A small plastic lid covers a battery board on the outside of a robot's base. Keep grinding dust and splashes out of the joint between the lid and the flat steel panel it sits on.

- Lid rim: 160 x 40 mm outside with 6 mm corners, 2.5 mm wide.
- At each end an ear, 12 mm wide with a round end, brings the overall length to 182 mm.
- Only two M4 screws hold the lid, one in each ear, 170 mm apart. The lid is moulded and bends if the seal pushes back hard.
- The gap left for the seal is 1.4 mm.
- The lid comes off whenever the cell is changed, and the seal is used again.
- 300 robots a year, one lid on each.

With two screws 170 mm apart and a lid that bends, the seal has to be soft. Solid rubber would lift the rim midway between the screws; closed-cell foam yields, and still keeps water out of its pores.

I take a 2 mm sheet. In the 1.4 mm gap it is squeezed by 30%, which takes up a slightly bowed rim. Nothing solid stops the screws at that gap: driven tight, they would crush the foam for good and bend the lid's ears. So each screw is turned only 0.6 mm further once its head touches the ear, which is 0.6 / 0.7 = 0.86 of a turn on an M4 thread, and a nylon patch on the thread keeps it there.

The shape follows the lid's foot, ears included, in one piece. The ears do two jobs: they keep the lid level under its screws, and their 4.5 mm holes hold the thin 2.5 mm frame in place while the lid is fitted. The foam is cut from flat sheet, with no tool to make.

The model, in OpenSCAD:

```openscad
// Lid gasket. .

$fn = 96;

CLEARANCE = 4.5;
LID = [160, 40];
LID_WALL = 2.5;
LID_EARS = [182, 12];
LID_FOAM = 2;
LID_RADIUS = 6;
LID_BOLTS = LID_EARS[0] - LID_EARS[1];


module oblong(long, wide, radius) {
    offset(r = radius)
        square([long - 2 * radius, wide - 2 * radius], center = true);
}


module discs(d, apart) {
    for (x = [-apart / 2, apart / 2])
        translate([x, 0])
            circle(d = d);
}


module lid_room() {
    oblong(LID[0] - 2 * LID_WALL, LID[1] - 2 * LID_WALL, LID_RADIUS - LID_WALL);
}


module lid_foot() {
    difference() {
        union() {
            oblong(LID[0], LID[1], LID_RADIUS);
            hull()
                discs(LID_EARS[1], LID_BOLTS);
        }
        lid_room();
        discs(CLEARANCE, LID_BOLTS);
    }
}


linear_extrude(height = LID_FOAM)
    lid_foot();
```
